The receiver antenna on our camera drone spreads its two thin arms sideways, and each arm's end needs a support above a rear motor. The propeller turns below the plate, so the space above is free.

Take the motor's axis on the plate's top face as origin, x forward. Two of the motor's M2 screws, at x ±6, come down through the plate, which is 3.5 mm thick. They are 7 mm long under a 3.5 mm head, and at least 2 mm of thread must reach the motor; there are no other fixing points. The antenna arm is up to 1.7 mm thick and runs crosswise. It leaves its inner support 43 mm inboard, at x −3.9 and 11.8 mm up; hold its end within 3 mm of that line. It must bend in a crash and recover. 6,000 a year, the same part left and right.

A support that folds in a crash and stands up again calls for TPU, and 6,000 a year suits a mould.

The screws' length governs the sole. It is 1.8 mm thick, but the heads sit in 3.7 mm seats with only 1 mm of TPU under them. That leaves 7 − 1 − 3.5 = 2.5 mm of each screw for the motor. Soft material under a head keeps little preload, so the screws rely on a locking patch.

A post 2.4 mm thick rises between the two screws. It narrows from 7.4 mm at the root, where it bends most, to 4 mm at the top. There a 1.8 mm eye takes the antenna arm at x −1.9 and 13.6 mm up, about 2.7 mm off the given line. The eye runs crosswise, formed by one slide. The part is symmetrical left to right, so it fits both motors.

The part in CadQuery (millimetres):

```python
"""Antenna holder. Stands on a rear motor pad, under two of the motor's screws, and carries an end of the T antenna."""

from math import radians, tan
import cadquery as cq

CLEAR_M2 = 2.2
DRAFT = 1
MOTOR_PCD = 12
HOLDER_T, HOLDER_LOBE_R, HOLDER_NECK = 1.8, 2.8, 3.8
HOLDER_POST, HOLDER_EYE, HOLDER_EYE_R, HOLDER_EYE_D = (7.4, 2.4), (-1.9, 13.6), 2, 1.8
HOLDER_SEAT_D, HOLDER_SEAT_T = 3.7, 1  # sunk seats leave the motor 2.5 of each screw


def tapered(y0, y1, z0, z1, length):
    """A wall along x from z0 to z1. It is y0 to y1 thick at its foot, and its two faces lean in toward the top."""
    lean = (z1 - z0) * tan(radians(DRAFT))
    return (
        cq.Workplane("YZ")
        .polyline([(y0, z0), (y1, z0), (y1 - lean, z1), (y0 + lean, z1)])
        .close()
        .extrude(length, both=True)
    )


(width, thickness), (x, z) = HOLDER_POST, HOLDER_EYE
back = x - HOLDER_EYE_R - (z - HOLDER_T) * tan(radians(DRAFT))
screws = [(-MOTOR_PCD / 2, 0), (MOTOR_PCD / 2, 0)]

lobes = cq.Workplane("XY").pushPoints(screws).circle(HOLDER_LOBE_R).extrude(HOLDER_T)
holder = (
    cq.Workplane("XY")
    .rect(MOTOR_PCD, HOLDER_NECK)
    .extrude(HOLDER_T)
    .union(lobes)
    .faces(">Z")
    .workplane(origin=(0, 0, 0))
    .pushPoints(screws)
    .cboreHole(CLEAR_M2, HOLDER_SEAT_D, HOLDER_T - HOLDER_SEAT_T)
)

post = (
    cq.Workplane("XZ")
    .moveTo(back, HOLDER_T)
    .lineTo(back + width, HOLDER_T)
    .lineTo(x + HOLDER_EYE_R, z)
    .threePointArc((x, z + HOLDER_EYE_R), (x - HOLDER_EYE_R, z))
    .close()
    .moveTo(x, z)
    .circle(HOLDER_EYE_D / 2)
    .extrude(thickness, both=True)
    .intersect(tapered(-thickness / 2, thickness / 2, HOLDER_T, 2 * z, 2 * width))
)

result = holder.union(post)
```
